A small loudspeaker sits behind the panel of a portable instrument. Its rim must seal against the panel, so that sound from the back of the cone does not leak round to the front, and it must not buzz.

- The speaker's rim is flat, 66 mm across outside and 59 mm inside. The cone moves within the 59 mm.
- The panel's opening is also 59 mm across, on the same axis.
- Two clamps hold the rim 2.0 mm from the panel.
- A round recess 66.5 mm across surrounds the rim.
- The clamps can take about 20 N of push in all.
- 30,000 a year, indoors, 0 to 40 °C.

Foam fills the gap, evens out small errors in rim and panel, and damps the rim. I cut a ring 3 mm thick. The clamps squeeze it to 2 mm, by a third of its height, so some pressure remains if a clamp sits a few tenths low.

The ring has the rim's own sizes, 66 mm outside and 59 mm inside. It drops into the recess without being pushed up at the edge, and it keeps out of the cone's way. That leaves a band 3.5 mm wide, enough for a steel-rule die to cut cleanly.

Its area is 687 mm². A soft foam that pushes back with 30 kPa at this squeeze gives about 20 N, which the clamps can hold. The foam's grade has to be chosen for that.

The part in CadQuery (millimetres):

```python
"""Speaker gasket."""

import cadquery as cq

SPEAKER_D = 66
SOUND_HOLE = 59
GASKET_T = 3

result = (
    cq.Workplane("XY")
    .circle(SPEAKER_D / 2)
    .circle(SOUND_HOLE / 2)
    .extrude(GASKET_T)
)
```
